- Carries three NH1 fuses, and is the lever that pushes them into their jaws and draws them out.
- Datum: x from midway between the jaws, z from the mounting plate. Poles at y 0 and ±57.
- Pivots: 8 mm, flats 5.7 mm apart, at x -85, z 56, y ±82 to ±89. It turns 95 degrees and must lift off at 70.
- Jaws at x ±54 hold each blade with about 93 N. The hand may use 300 N.
- It shuts on a rim at z 69, 184 mm wide.
- Six steel plates holding the fuses: tops at z 83.5, at x -32 and 33, screws 16 mm either side of each pole; 175 N each.
- Fuse bodies are 52 mm wide. Partitions at y ±27.4 rise to z 81.
- On each pole a clear window snaps into the front, its legs at x -50, 12 and 74. Under it a 4 mm thick catch for the fuse rocks on a 3 mm pin, 9 mm long, at x 54, z 97, over a 4 mm spring at x 64.
- Two sprung tongues in the base, with peaks at x -72.6, z 5.9, y ±85.4, hold the arms' elbows and keep the empty cover shut.
- Pushed past open with 250 N, it rests 29 mm from the pivots.
- Limits: x 186, z 125. Two side slides at most.
- 20,000 a year.

Hand force sets the length. With the grip bar 226 mm from the pivots, opening takes 3 x 93 x (139 + 31) / 226 = 210 N, so the cover can end at x 151.

It is moulded in glass-filled, flame-retardant PA6 with 2.5 mm walls, and one slide a side forms the arms. The grip opening is 94 mm wide, with a scooped wall between hand and fuses. Two 2.7 mm barriers hang to z 17 beside the partitions.

Screw posts braced by walls take the fuse plates. The arms are about 6 mm thick with a 4 mm web, and turn back to forks with 8.4 mm eyes. The fork's mouth lines up with the pivot's flats only at 70 degrees.

The open stop is the hard case: 250 x 226 / 29 gives about 2 kN, 1 kN a fork. The fork's strong jaw lies under the pivot there, and haunches lead the arm's moment into the side walls. I expect little to spare, so it must be tested.

The model, in CadQuery:

```python
"""Cover."""

import cadquery as cq
from math import cos, radians, sin, sqrt, tan

DRAFT, SHUT_OFF, PLAY = 0.5, 3.5, 0.2
PITCH = 57
POLES = (-PITCH, 0, PITCH)
WIDTH = 184
RIM = 69
LOWER_END = 114
WALL = 2.5
INSIDE = 89.2
RIB = 2
PIVOT_X, PIVOT_Z, PIVOT_D, PIVOT_FLATS, PIVOT_TILT = -85, 56, 8, 5.7, 45
GUIDE_Y = 90.1
DETENT_PEAK = (-72.6, 5.9)
SKIN = 1.8
HOOD_TOP = 66
DECK = 71
OPEN, LIFT_OFF = 95, 70
COVER_END, NOSE, NOSE_Z = 151, (130, 135), 73
CROWN_X, CROWN_Z, CROWN_R, CROWN = 18, 108, 230, (-38, 96)
EDGE_Z, SLOPE_Z, BOW, BOW_X, TOP = 96, 94.5, 11, 80, 112
GRIP, GRIP_WIDE, CROSS_X, BAR_Z = (88, 132), 94, 119, 93
BAR_ROWS, BAR_CELLS = ((134.5, 140), (142, 148.3)), 4
BOSSES, BOSS_Z, BOSS_D, BOSS_BORE = [(129, y) for y in (-72, 72)], 72, 9.5, 5
LOCK_WALL_Y, LOCK_SLOT, SIDE_RIB_X = 59, (123.5, 126), (-17, 35, 63)
FIN_Y, FIN, FIN_X, FIN_FOOT, FIN_Z, FIN_R = 29.6, 2.7, (-62, 102), (-57, 99.5), 17, 9
FIN_RIBS, FIN_RIB_Z = (-48, 75), 33
RECESS_X, SILL = -42.7, 3.5
HAUNCH = ((-42, 91), (-42, 83.5), (-39, 86.3), (-36, 87.4), (-17, 88.6), (-17, 91))
LIP, LIP_WIDE = 2.5, 24
ARM_Y, ARM_THICK, ARM_WEB, ARM_FLANGE, STUD = 82, 6.4, 4.4, 4.5, (36, -1)
FORK_R, FORK_GROOVE = 11.3, (7.7, 9.3)
ARM_OUTER = ((43.5, 16), (44.5, -6), (36, -33), (DETENT_PEAK[0] - PIVOT_X, DETENT_PEAK[1] - PIVOT_Z))  # from the pivot
ARM_INNER = ((20, -11.8), (23.7, -4.5), (25, 4), (24.5, 16))
ARM_RIB, CROOK = ((24, -10), (17, -28), (0, -40)), (14.5, -14)  # a web fills the crook to carry the open stop
ARM_RETURN = ((11, -51.8), (4, -52.8), (-4, -52.8), (-13, -43), (-13, 1), (-8, 7), (11, -1), (10, -11.8))
LUG_X = (-32, 33)
PLATE = (-10.5, 8)
PLATE_THICK = 1.5
POST_Z = 83.5
POST_Y = 16
POST_D = 6.4
POST_STEP_Z = 90
POST_WALL = 2.2
POSTS = [(x, pole + y) for x in LUG_X for pole in POLES for y in (-POST_Y, POST_Y)]
POST_PILOT, POST_CORE_D, POST_CORE_Z = 2.4, 3.8, 95.5
PANE = (-50, 74)
PANE_WIDE = 41
SIGHT = (-18, 19)
TOP_SIGHT = (47, 67)
TOP_SIGHT_Y = 13.5
LEG_X = 12
LEG_WIDE = 9
LEG_Z = 86
END_LEG_Z = (90, 93)
CATCH_X = 54
CATCH_Z = 97
CATCH_THICK = 4
CATCH_PIN = 3
CATCH_SPAN = 9
WELL = (49, 69)
WELL_Z = 93
SPRING_X = 64
PIP_D = 2.6


def both(y, about=(0,)):
    return [middle + side * y for middle in about for side in (-1, 1)]


def span(middle, length):
    return middle - length / 2, middle + length / 2


def lean(height, angle=DRAFT):
    return height * tan(radians(angle))


def rise(sketch, z, draft=DRAFT):
    """Extrudes a sketch from height z[0] to z[1], narrowing on the way."""
    solid = sketch.extrude(abs(z[1] - z[0]), taper=draft)
    return (solid if z[1] > z[0] else solid.mirror("XY")).translate((0, 0, z[0]))


def pad(x, ys, wide, z):
    """A drafted rectangular pad or pocket at each of ys."""
    plan = cq.Workplane("XY").pushPoints([(sum(x) / 2, y) for y in ys]).rect(abs(x[1] - x[0]), wide)
    return rise(plan, z)


def boss(places, d, z):
    """A drafted round boss or hole at each of places."""
    return rise(cq.Workplane("XY").pushPoints(places).circle(d / 2), z)


def across(points, wide):
    """An outline in x and z, extruded across the poles."""
    return cq.Workplane("XZ", origin=(0, wide / 2, 0)).polyline(points).close().extrude(wide)


def along(points, long):
    """An outline in y and z and its mirror image, extruded lengthwise."""
    end = cq.Workplane("YZ", origin=(-long / 2, 0, 0)).polyline(points).close().extrude(long)
    return end.mirror("XZ", union=True)


def tapered(x, wide, z, angle=SHUT_OFF):
    """A trapezoid that is wide across at z[0] and grows toward z[1]."""
    far = wide / 2 + lean(abs(z[1] - z[0]), angle)
    return [(x - wide / 2, z[0]), (x + wide / 2, z[0]), (x + far, z[1]), (x - far, z[1])]


def crown(x, lift=0):
    return x, CROWN_Z - CROWN_R + sqrt((CROWN_R + lift) ** 2 - (x - CROWN_X) ** 2)


def heel(z):
    """The cover's lower end at height z: open, this face lies on the rim and on the lower shroud's end."""
    return PIVOT_X + (RIM - PIVOT_Z - (z - PIVOT_Z) * cos(radians(OPEN))) / sin(radians(OPEN))


def under_front(drop):
    """All that lies more than drop under the cover's front, which is arched over the fuses and bowed across the handle."""
    under = cq.Workplane("YZ")
    for x, edge, bow in ((BOW_X, EDGE_Z + 1.5, 0.5), (COVER_END + 1, EDGE_Z - 0.5, BOW)):
        y, z = WIDTH / 2 + 1, edge - drop
        under = (
            under.copyWorkplane(cq.Workplane("YZ", origin=(x, 0, 0)))
            .moveTo(-y, z)
            .threePointArc((0, z + bow), (y, z))
            .lineTo(y, 0)
            .lineTo(-y, 0)
            .close()
        )
    return under.loft(ruled=True).union(under_pane(-drop))


def cover_form(inset):
    """The cover's body; with an inset, the room in it."""
    form = pad((PIVOT_X, COVER_END - inset), [0], WIDTH - 2 * inset, (RIM, TOP))
    form = form.cut(across([(PIVOT_X - 1, RIM), (heel(RIM) + inset, RIM), (heel(TOP) + inset, TOP), (PIVOT_X - 1, TOP)], 2 * WIDTH))
    if inset:
        form = form.cut(pad((PIVOT_X, RECESS_X + inset), both(ARM_Y + WALL - inset - lean(TOP - RIM) + 10), 20, (TOP, RIM)))
    return form.intersect(under_front(inset))


def side_recess():
    """The pocket in the side wall over each arm."""
    low, high = RIM + SILL, EDGE_Z - 2.5
    side = (
        cq.Workplane("XY")
        .polyline([(heel(low) + WALL, low), (RECESS_X, low), (RECESS_X, high + 4.5), (heel(high) + WALL, high)])
        .close()
    )
    recess = rise(side, (WIDTH / 2 + 3, ARM_Y + WALL), draft=1).rotate((0, 0, 0), (1, 0, 0), 90)
    return recess.mirror("XZ", union=True)


def grip_form(grown):
    """The scooped opening for the hand; grown, the walls round it."""
    end = (COVER_END - 1,) * 2 if grown else (GRIP[1] - lean(BAR_Z - RIM, SHUT_OFF), GRIP[1] + lean(TOP - BAR_Z, SHUT_OFF))
    form = (
        cq.Workplane("XZ", origin=(0, WIDTH, 0))
        .moveTo(CROSS_X - grown, RIM)
        .threePointArc((CROSS_X - 9 - 0.8 * grown, RIM + 18 - 0.6 * grown), (GRIP[0], EDGE_Z + 3 - 1.1 * grown))
        .lineTo(GRIP[0] - 30, TOP)
        .lineTo(end[1], TOP)
        .lineTo(end[0], RIM)
        .close()
        .extrude(2 * WIDTH)
    )
    return form.intersect(pad((0, 2 * COVER_END), [0], GRIP_WIDE + 2.4 * grown, (TOP, RIM)))


def finger_room():
    """The open room behind the grip bar."""
    room = across(tapered(GRIP[1] + 15, 30, (BAR_Z, RIM)), WIDTH)
    return room.intersect(pad((0, 2 * COVER_END), [0], GRIP_WIDE + 1, (RIM, BAR_Z)))


def between_arms():
    return pad((-2 * LOWER_END, 0), [0], 2 * (ARM_Y + lean(2 * RIM)), (-RIM, TOP))


def cover_arm():
    """A curved, flanged arm with a side stud, which turns back to a fork. The fork's strong jaw hooks over the pivot
    to draw the fuses, and lies under it at the open stop."""
    outline = (
        cq.Workplane("XY")
        .moveTo(*ARM_OUTER[1])
        .threePointArc(*ARM_OUTER[2:])
        .polyline(ARM_RETURN, includeCurrent=True)
        .threePointArc(CROOK, ARM_INNER[0])
        .threePointArc(*ARM_INNER[1:3])
        .lineTo(*ARM_INNER[3])
        .lineTo(*ARM_OUTER[0])
        .close()
        .val()
    )
    face = outline.offset2D(-lean(ARM_THICK, 1), "intersection")[0].translate(cq.Vector(0, 0, ARM_THICK))
    arm = cq.Workplane(obj=cq.Solid.makeLoft([outline, face], True))

    deep = ARM_THICK - ARM_WEB
    web = cq.Workplane("XY").moveTo(*ARM_RIB[0]).threePointArc(*ARM_RIB[1:]).offset2D(WALL / 2).extrude(deep)
    pocket = cq.Workplane(obj=outline.offset2D(-ARM_FLANGE, "intersection")[0]).toPending().extrude(deep)
    arm = arm.cut(pocket.cut(web).translate((0, 0, ARM_WEB)))

    stud = cq.Workplane("XY").pushPoints([STUD]).slot2D(10, 4.5, 90)
    arm = arm.union(rise(stud, (0, GUIDE_Y - ARM_Y - PLAY), draft=1))
    fork = cq.Workplane("XY").circle(FORK_R)
    arm = arm.union(rise(fork, (0, INSIDE - ARM_Y - 0.3), draft=1))
    coring = (
        cq.Workplane("XY", origin=(0, 0, ARM_WEB))
        .circle(FORK_GROOVE[1])
        .circle(FORK_GROOVE[0])
        .extrude(INSIDE - ARM_Y - ARM_WEB)
    )
    arm = arm.cut(coring)

    reach, turn = FORK_R + 2, 180 - LIFT_OFF - PIVOT_TILT
    eye = (
        cq.Sketch()
        .circle(PIVOT_D / 2 + PLAY)
        .push([(reach / 2 * cos(radians(turn)), reach / 2 * sin(radians(turn)))])
        .rect(reach, PIVOT_FLATS + 2 * PLAY, turn)
        .reset()
        .polygon([(0, 0), (0, -1), (FORK_R, -FORK_R), (2 * FORK_R, 0), (0, 0)], 180 - LIFT_OFF)
        .clean()
    )
    arm = arm.cut(rise(cq.Workplane("XY").placeSketch(eye), (INSIDE - ARM_Y, 0)))

    arm = arm.rotate((0, 0, 0), (1, 0, 0), 90).translate((PIVOT_X, -ARM_Y + 0.1, PIVOT_Z))
    return arm.cut(between_arms())


def catch_well():
    """The well in which a fuse catch rocks, with cradles for its pins"""
    well = pad((WELL[0] - 2, WELL[1]), POLES, CATCH_THICK + 1, (TOP, WELL_Z))
    return well.union(pad(span(CATCH_X, CATCH_PIN + 0.6), POLES, CATCH_SPAN + 1, (TOP, CATCH_Z - CATCH_PIN / 2 - 0.1)))


def cover_ribs():
    """All that hangs from the inside of the cover's front."""
    # Barriers between the poles, each with two tapering ribs
    fin = [(heel(TOP) + 1, TOP), (heel(RIM) + 1, RIM), (FIN_X[0], RIM), (FIN_FOOT[0], FIN_Z), (FIN_FOOT[1], FIN_Z),
           (FIN_X[1], DECK + 0.5), (CROSS_X - 1, DECK + 0.5), (CROSS_X - 1, TOP)]
    ribs = across(fin, 2 * WIDTH).edges("|Y").edges("<Z").fillet(FIN_R)
    ribs = ribs.intersect(pad((PIVOT_X, COVER_END), both(FIN_Y), FIN, (TOP, FIN_Z - 1)))
    wedge = along([(FIN_Y, TOP), (FIN_Y, FIN_RIB_Z), (FIN_Y + 0.6, FIN_RIB_Z), (FIN_Y + 4.5, TOP)], 2 * COVER_END)
    for x in FIN_RIBS:
        ribs = ribs.union(pad(span(x, 2.6), both(FIN_Y + 2), 6, (TOP, FIN_RIB_Z)).intersect(wedge))
    # Handle: cross wall, walls round the grip, hollow bosses, and the wall of a pocket beside the grip
    ribs = ribs.union(grip_form(WALL))
    ribs = ribs.union(pad((CROSS_X - WALL - 0.4, CROSS_X + 0.2), both((WIDTH + GRIP_WIDE) / 4), (WIDTH - GRIP_WIDE) / 2 - 2, (TOP, RIM)))
    ribs = ribs.union(pad((CROSS_X - 1, COVER_END - 1), [LOCK_WALL_Y], WALL, (TOP, RIM)))
    ribs = ribs.union(boss(BOSSES, BOSS_D, (TOP, BOSS_Z)))
    for x in SIDE_RIB_X:
        ribs = ribs.union(pad(span(x, WALL), both(INSIDE - 1), 5, (TOP, RIM)))
    ribs = ribs.union(boss([(SIDE_RIB_X[-1], y) for y in both(INSIDE - 3.5)], 4.5, (TOP, RIM - 1)))  # round plungers over the bays for signal switches
    # Haunches lead the arms' moment from the pockets into the side walls
    haunch = rise(cq.Workplane("XY").polyline(HAUNCH).close(), (TOP, RIM))
    ribs = ribs.union(haunch).union(haunch.mirror("XZ"))
    # Posts for the lug plates: a screw boss braced by two walls, with a pip that sets the plate
    ribs = ribs.union(boss(POSTS, POST_D + 0.4, (TOP, POST_Z)))
    for x in LUG_X:
        face = x + PLATE[1] + POST_WALL
        ribs = ribs.union(pad((x + PLATE[0] - POST_WALL, face), both(POST_Y - 1.5, POLES), POST_WALL, (TOP, POST_Z)))
        ribs = ribs.union(pad((face - POST_WALL, face), both(POST_Y + 1.5, POLES), 7, (TOP, POST_Z)))
        ribs = ribs.union(pad((face - POST_WALL, face), both(PITCH / 2), PITCH - 2 * POST_Y, (TOP, POST_STEP_Z)))
        ribs = ribs.union(pad((face - POST_WALL, face), both(INSIDE - 7), 17, (TOP, POST_STEP_Z)))
        ribs = ribs.union(pad((x + PLATE[0] - 1.8, x + PLATE[0] - PLAY), both(POST_Y - 1.5, POLES), 1.5, (POST_Z, POST_Z - PLATE_THICK)))
    # Wells for the catches, and ribs that the windows hook under
    ribs = ribs.union(pad((WELL[0], WELL[1] + SKIN), POLES, CATCH_THICK + 5, (TOP, WELL_Z - SKIN)))
    ribs = ribs.union(pad(span(CATCH_X, CATCH_PIN + 4.4), POLES, CATCH_SPAN + 5, (TOP, CATCH_Z - 3.6)))
    ribs = ribs.union(pad(span(LEG_X, LEG_WIDE + 2), both(PANE_WIDE / 2 + PLAY + RIB / 2, POLES), RIB, (TOP, LEG_Z)))
    for way, x, z in zip((-1, 1), PANE, END_LEG_Z):
        ribs = ribs.union(pad(span(x + way * (PLAY + RIB / 2), RIB), POLES, LEG_WIDE + 4, (TOP, z)))
    return ribs.intersect(under_front(1))


def under_pane(lift):
    """All that lies under the cover's arch and its slope to the heel, grown by lift."""
    return (
        cq.Workplane("XZ", origin=(0, WIDTH / 2 + 2, 0))
        .moveTo(*crown(CROWN[0], lift))
        .threePointArc(crown(CROWN_X, lift), crown(CROWN[1], lift))
        .lineTo(CROWN[1], 0)
        .lineTo(PIVOT_X, 0)
        .lineTo(PIVOT_X, SLOPE_Z + lift)
        .close()
        .extrude(WIDTH + 4)
    )


cell = (GRIP_WIDE + RIB) / BAR_CELLS
cover = cover_form(0).cut(cover_form(WALL)).cut(side_recess())
# Openings under the windows; the way through them from a live lug to the front is 14 or more
through = (TOP, BAR_Z)
cover = cover.cut(pad(SIGHT, POLES, PANE_WIDE - 7, through))
cover = cover.cut(pad((LUG_X[1] - 2, WELL[0] - 1), POLES, CATCH_THICK + 2, through))
cover = cover.cut(pad(TOP_SIGHT, both(TOP_SIGHT_Y, POLES), 9, through))
cover = cover.cut(pad(span(LEG_X, LEG_WIDE + 4), POLES, PANE_WIDE + 2.4, through))
for way, x in zip((-1, 1), PANE):
    cover = cover.cut(pad((x - way * 3.5, x + way * 1.2), POLES, LEG_WIDE + 2.4, through))
cover = cover.union(cover_ribs())
# Lips on the heel cover the ends of the lower blades' slots
cover = cover.union(pad((heel(RIM) - LIP, heel(RIM) + WALL), POLES, LIP_WIDE, (RIM, HOOD_TOP + 0.7)))
cover = cover.cut(catch_well())
cover = cover.union(boss([(SPRING_X, y) for y in POLES], PIP_D, (WELL_Z, WELL_Z + 1.5)))
cover = cover.cut(boss(POSTS, POST_PILOT, (POST_Z, POST_Z + 10)))
cover = cover.cut(boss(POSTS, POST_CORE_D, (TOP, POST_CORE_Z)))
# Grip: opening, finger room, cored bar, raised nose and the slot into the pocket
cover = cover.cut(grip_form(0))
cover = cover.cut(finger_room())
cores = boss(BOSSES, BOSS_BORE, (BOSS_Z, TOP))
for row in BAR_ROWS:
    cores = cores.union(pad(row, [(k + 0.5 - BAR_CELLS / 2) * cell for k in range(BAR_CELLS)], cell - RIB, (BAR_Z, TOP)))
    cores = cores.union(pad(row, [0], GRIP_WIDE, (BAR_Z, BAR_Z + 3)))
cover = cover.cut(cores.intersect(under_front(WALL)))
cover = cover.cut(across([(NOSE[0], RIM), (COVER_END + 1, RIM), (COVER_END + 1, NOSE_Z), (NOSE[1], NOSE_Z)], 2 * WIDTH))
cover = cover.cut(pad(LOCK_SLOT, [GRIP_WIDE / 2 + 1], 8, (RIM, BAR_Z - 2)))
arm = cover_arm()
cover = cover.union(arm).union(arm.mirror("XZ"))

result = cover
```
